Twelve of these carry the finger guard on each face of a 600 mm fan. From the fan's axis, a centre disc ends at a radius of 34 mm, a spiral of 2.5 mm wire runs from 37.5 to 297.5 mm, and a rim band has its inside at 300.2 mm; disc and wire lie on one plane, flush with the band's edge, and the part supports them from the inside. The motor's end comes within 15 mm of that plane. A hand may lean on the centre with 50 N. Outdoors, with overspray; 2,880 a year.

At this number the part should need one cut and nothing else: a straight length of 4 mm stainless 304 rod, sawn to 278.2 mm. It starts at a radius of 22 mm, so 12 mm lies under the disc for welding, and it ends against the band.

Each rod takes 50 / 12 = 4.2 N over a free length of 266 mm. With both ends held by welds it bends with about 0.55 N m, or 88 MPa, and gives 2.7 mm. The rod's own 4 mm leaves 11 mm to the motor, so that push doesn't carry the guard onto it.

Round rod touches each turn of the wire at one point, which suits resistance welding. Pickling off the heat tint and passivating after welding restores the surface.

CAD program (build123d, mm):

```python
"""Guard spoke, along X with its middle at the origin; the fan's axis lies 161.1 toward -X."""

from build123d import *

RIGHT = (1, 0, 0)
EDGE_BREAK = 0.3  # dressed by hand on the open cut edges of pieces too large to tumble
DRUM_RADIUS = 300
BAND_RADIUS = DRUM_RADIUS + 0.2
SPOKE = 4
SPOKE_START = 22
CUT = Mode.SUBTRACT


def stock(section, length):
    """A sawn length along X about the origin; the section's w lies along Y and its h along Z."""
    kind, w, h, wall = section["type"], section.get("w"), section.get("h"), section.get("wall")
    with BuildSketch(Plane.YZ.offset(-length / 2)) as face:
        if kind == "box":
            RectangleRounded(w, h, section["r"])
            RectangleRounded(w - 2 * wall, h - 2 * wall, section["r"] - wall, mode=CUT)
        elif kind == "rect":
            Rectangle(w, h)
        elif kind == "channel":
            Rectangle(w, h, align=(Align.CENTER, Align.MIN))
            with Locations((0, wall)):
                Rectangle(w - 2 * wall, h, align=(Align.CENTER, Align.MIN), mode=CUT)
        elif kind == "angle":
            Polygon((0, 0), (w, 0), (w, wall), (wall, wall), (wall, h), (0, h), align=None)
        elif kind == "polygon":
            Polygon(*section["outline"], align=None)
            for hole in section["holes"]:
                Polygon(*hole, align=None, mode=CUT)
        else:
            Circle(section["d"] / 2)
            if wall:
                Circle(section["d"] / 2 - wall, mode=CUT)
    extrude(face.sketch, amount=length, dir=RIGHT)


def break_edges(edges):
    """Bench work after cutting."""
    chamfer(edges, EDGE_BREAK)


def break_ends(piece):
    """Of a sawn length along X."""
    break_edges(piece.faces().filter_by(Axis.X).edges())


SPOKE_ROD, SPOKE_LENGTH = {"type": "round", "d": SPOKE}, BAND_RADIUS - SPOKE_START
section = SPOKE_ROD
length = SPOKE_LENGTH
open_ends = False

with BuildPart() as piece:
    stock(section, length)
    if open_ends:
        break_ends(piece)

result = piece.part
```
